The camera of a wafer prealigner is focused by sliding its two lenses together along the optical axis. This part carries them.

Heights are from the underside of the aluminium camera body, at mid-focus.
- The body has a 16 mm bore, open below and 36 long. Beneath it, 28 are free.
- An M3 set screw comes in from the side at +18 and locks the focus. Travel: 2.5 each way, set by hand from below.
- The stack runs from +1 to +12: a lens, a spacer with the stop, a lens. Lens rims are 12.5 across and 4 thick, the spacer is 3 thick. The lenses may be touched only outside 10.5.
- A ring with an M13.5 x 0.5 thread, 3 high, clamps the stack from below.
- Above the stack the light stays within 9 across.
- Locking must not damage the sliding fit, even after repeated focusing.
- 5 to 40 °C, 300 a year.

Both lenses must stay on one axis while they slide, so a single turned tube holds the stack and guides it. Aluminium 6061-T6 expands with the body. An acetal tube would grow 16 x 87e-6 x 20 = 0.028 mm more over 20 K and use up nearly all the play of 0.03.

The tube is 15.97 across and 32 long. At mid-focus 26 of that lies in the bore, and 6 stand out below for the fingers.

The upper lens rests on a shoulder 18 from the mouth. The bore above it is 11, so the shoulder touches only the lens's rim and the light passes. The stack sits in a 12.53 bore. The ring's thread is 6.5 long and ends in a relief 1.5 wide; the lower lens starts inside this relief, so the ring meets the glass before its thread runs out.

A waist 15 across and 8 long takes the 3 mm set screw, which gives (8 - 3) / 2 = 2.5 of travel each way. The screw's marks stay below the sliding surface. The waist lies above the lenses, where the wall is 2 thick.

CAD program (CadQuery, mm):

```python
"""Lens barrel. Slides in the camera body to focus.

Origin: the axis, at the threaded mouth, which is 6 below the body's underside at mid-focus.
Names that end in _z are heights over the prealigner's underside; the body's underside is at 91.5 there.
"""

import cadquery as cq

slip = 0.03  # play of the barrel in the body's bore, and of the lenses in the barrel
edge = 0.3  # broken edges
barrel_d = 16
barrel_bore = 11
barrel_z = 85.5
barrel_h = 32
focus_screw_z = 109.5
waist_d, waist_h = 15, 8  # gives 2.5 of travel each way, and keeps the focus screw's mark out of the bore
lens_d = 12.5
lens_t = 4
lens_z = 92.5
stop_t = 3
lens_ring_d = 13.5
thread_relief_d, thread_relief_w = 13.7, 1.5
lens_thread = lens_z - barrel_z - thread_relief_w / 3
lens_seat = lens_z + 2 * lens_t + stop_t - barrel_z

outside, waist = barrel_d - slip, focus_screw_z - barrel_z
profile = [  # (diameter, z)
    (lens_ring_d, 0),
    (outside - 2 * edge, 0),
    (outside, edge),
    (outside, barrel_h - edge),
    (outside - 2 * edge, barrel_h),
    (barrel_bore, barrel_h),
    (barrel_bore, lens_seat),
    (lens_d + slip, lens_seat),
    (lens_d + slip, lens_thread),
    (lens_ring_d, lens_thread),
]
barrel = (
    cq.Workplane("XZ")
    .polyline([(d / 2, z) for d, z in profile])
    .close()
    .revolve(360, (0, 0, 0), (0, 1, 0))
)

thread_relief = (
    cq.Workplane("XY", origin=(0, 0, lens_thread))
    .circle(thread_relief_d / 2)
    .extrude(thread_relief_w)
)
waist_groove = (
    cq.Workplane("XY", origin=(0, 0, waist - waist_h / 2))
    .circle(barrel_d / 2)
    .circle(waist_d / 2)
    .extrude(waist_h)
)

result = barrel.cut(thread_relief).cut(waist_groove)
```
